A stepper motor has eight identical coils, four in series to a phase. Design one coil; 400,000 are needed a year. Datum: shaft axis, x along the pole, z = 0 on the stator's rear face.

- Electrical: 4.2 A, at least 65 ampere-turns, at most 0.45 ohm at 20 °C for the four in series
- Insulated pole: 9.1 mm wide, 34.8 mm long, edges R0.7
- Room along the pole: from 23.35 mm at the yoke to 20.2 mm at the shoe, whose face leans inwards by 22° away from the pole
- The next pole is 45° away; a winding needle needs 2 mm between finished coils
- Both ends finish on 0.8 mm pins at x = 23.4, y = ±8.3 mm, free from z = 2.7 to 4.4 mm
- Coil ends no higher than 3.6 mm above the stack
- Up to 120 °C

Seventeen turns at 4.2 A give 71 ampere-turns. Enamelled copper of 0.6 mm is wound straight onto the pole, since the slot's mouth would not pass a finished coil.

The turns lie 0.64 mm apart in four layers, five in the first and four in each of the others. This fills the room along the pole and leaves about 2.7 mm between neighbouring coils. A fifth layer would leave 1.3 mm and stop the needle. The ends stand 0.9 + 4 × 0.64 = 3.5 mm above the stack.

A mean turn is about 94 mm long, so four coils take 6.5 m of wire: 0.0175 × 6.5/0.283 = 0.40 ohm at 20 °C. At 120 °C this rises to 0.56 ohm.

Each end wraps its pin one and a half times, at 0.68 mm pitch, and stops just under 4.4 mm. Two full turns would reach 4.7 mm.

The model, in FreeCAD:

```python
"""Coil."""

import math
import FreeCAD as App
import Part
from FreeCAD import Vector

LENGTH = 54
BELL = 10.5  # length of each end bell
STACK = LENGTH - 2 * BELL
POLES = 8
NECK = 6.8
POLE_ANGLE = 360 / POLES
LINER = 1.15
PLATE = 0.9
PLATE_R = 0.7  # the edge that the wire bends over
POST_H = 2.7
PIN_AT, PIN_PITCH = 24.8, 2.6
PIN_D = 0.8
WIRE = 0.6
LAY = 0.64  # turn to turn and layer to layer, with the enamel
LAYERS = 4
ROWS = 5
FIRST_ROW = 23  # next to the yoke
TAIL_R = 0.85
TAIL_BENDS = (3, 6.7)  # from the middle of the pole, where the end swings out to its pin
TAIL_END = 0.3
WRAP_TURNS, WRAP_PITCH = 1.5, 0.68  # of each end round its pin
WRAP_R = (PIN_D + LAY) / 2


def polar(radius, angle):
    return radius * math.cos(math.radians(angle)), radius * math.sin(math.radians(angle))


def slope(angle):
    return math.tan(math.radians(angle))


def pin_places(pole):
    """The pins that take the start and the end of a pole's coil."""
    places = []
    for side in (-1, 1):
        turn = App.Rotation(Vector(0, 0, 1), (pole + side / 2) * POLE_ANGLE)
        pin = turn.multVec(Vector(PIN_AT, -side * PIN_PITCH / 2, 0))
        places.append((pin.x, pin.y))
    return places


def coil_corners():
    """The wire's way from pin to pin round one pole, as (corner, bend radius, shift along the pole in the bend).
    The two bends at the rear end carry it a row on, and at the front end it climbs to the next layer."""
    def corner(side, layer, level, rear, before, after):
        out, up = (layer + 0.5) * LAY, PLATE + (level + 0.5) * LAY
        return Vector(FIRST_ROW - before * LAY, side * (NECK / 2 + LINER + out), up if rear else -STACK - up), PLATE_R + out, Vector((before - after) * LAY, 0, 0)

    # The start steps down from its wrap to the plate, behind the first row
    (x, y), wrap, behind, edge = pin_places(0)[1], POST_H + LAY / 2, FIRST_ROW + LAY / 2, NECK / 2 + LINER
    step = Vector((behind - x - WRAP_R) / 2, 0, 0)
    corners = [(Vector(x + WRAP_R, -y, wrap), 0, Vector()), (Vector(x + WRAP_R, -edge, wrap), TAIL_R, step),
               (Vector(x + WRAP_R, -edge, PLATE + LAY / 2) + step, TAIL_R, step)]
    last = -1
    for layer in range(LAYERS):
        rows = range(last + 1, ROWS) if layer % 2 == 0 else range(last - 1, -1, -1)
        for row in rows:
            between, onto = (last + row) / 2, min(layer + (row == rows[-1]), LAYERS - 1)
            if last >= 0:
                corners.append(corner(-1, layer, layer, True, last, between))
            corners += [corner(1, layer, layer, True, between, row), corner(1, layer, onto, False, row, row), corner(-1, onto, onto, False, row, row)]
            last = row
    # The end crosses the pole once more, and swings out to its wrap
    end = [(behind, TAIL_BENDS[0], PLATE + (LAYERS - 0.5) * LAY), (x + WRAP_R, TAIL_BENDS[1], wrap), (x + WRAP_R, y, wrap)]
    return corners + [corner(-1, LAYERS - 1, LAYERS - 1, True, last, last - 0.5), *((Vector(*point), TAIL_R, Vector()) for point in end)]


def coil_bends():
    """Every bend of the wire as (start, heading, toward, angle, radius, shift); the first and the last are the wraps round the pins."""
    corners, bends = coil_corners(), []
    for (last, _, shifted), (corner, radius, shift), (following, _, _) in zip(corners, corners[1:], corners[2:]):
        heading, on = (corner - last - shifted).normalize(), (following - corner - shift).normalize()
        angle = math.degrees(heading.getAngle(on))
        bends.append((corner - heading * radius * slope(angle / 2), heading, (on - heading * heading.dot(on)).normalize(), angle, radius, shift))
    out, along, rise = Vector(1, 0, 0), Vector(0, 1, 0), Vector(0, 0, WRAP_TURNS * WRAP_PITCH)
    return [(corners[0][0] - out * 2 * WRAP_R + rise, -along, out, 360 * WRAP_TURNS, WRAP_R, -rise), *bends,
            (corners[-1][0], along, -out, 360 * WRAP_TURNS, WRAP_R, rise)]


def bend_point(bend, share):
    start, heading, toward, angle, radius, shift = bend
    cos, sin = polar(radius, angle * share)
    return start + heading * sin + toward * (radius - cos) + shift * share


bends, steps = coil_bends(), 6
here = bends[0][0] - bends[0][1] * TAIL_END
section = Part.Wire(Part.makeCircle(WIRE / 2, here, bends[0][1]))
wire = []
for bend in bends:
    start, heading, toward, angle, _, shift = bend
    wire.append(Part.LineSegment(here, start).toShape())
    here = bend_point(bend, 1)
    if shift.Length:
        quarters, ways = round(angle / 90), [heading, toward, -heading, -toward]
        for quarter in range(quarters):
            leaving = ways[(quarter + 1) % 4]
            points = [bend_point(bend, (quarter + k / steps) / quarters) for k in range(steps + 1)]
            curve = Part.BSplineCurve()
            curve.interpolate(Points=points, InitialTangent=ways[quarter % 4], FinalTangent=leaving)
            wire.append(curve.toShape())
    else:
        wire.append(Part.Arc(start, bend_point(bend, 0.5), here).toShape())
wire.append(Part.LineSegment(here, here + leaving * TAIL_END).toShape())

result = Part.Wire(wire).makePipeShell([section], True, False)
Part.show(result)
```
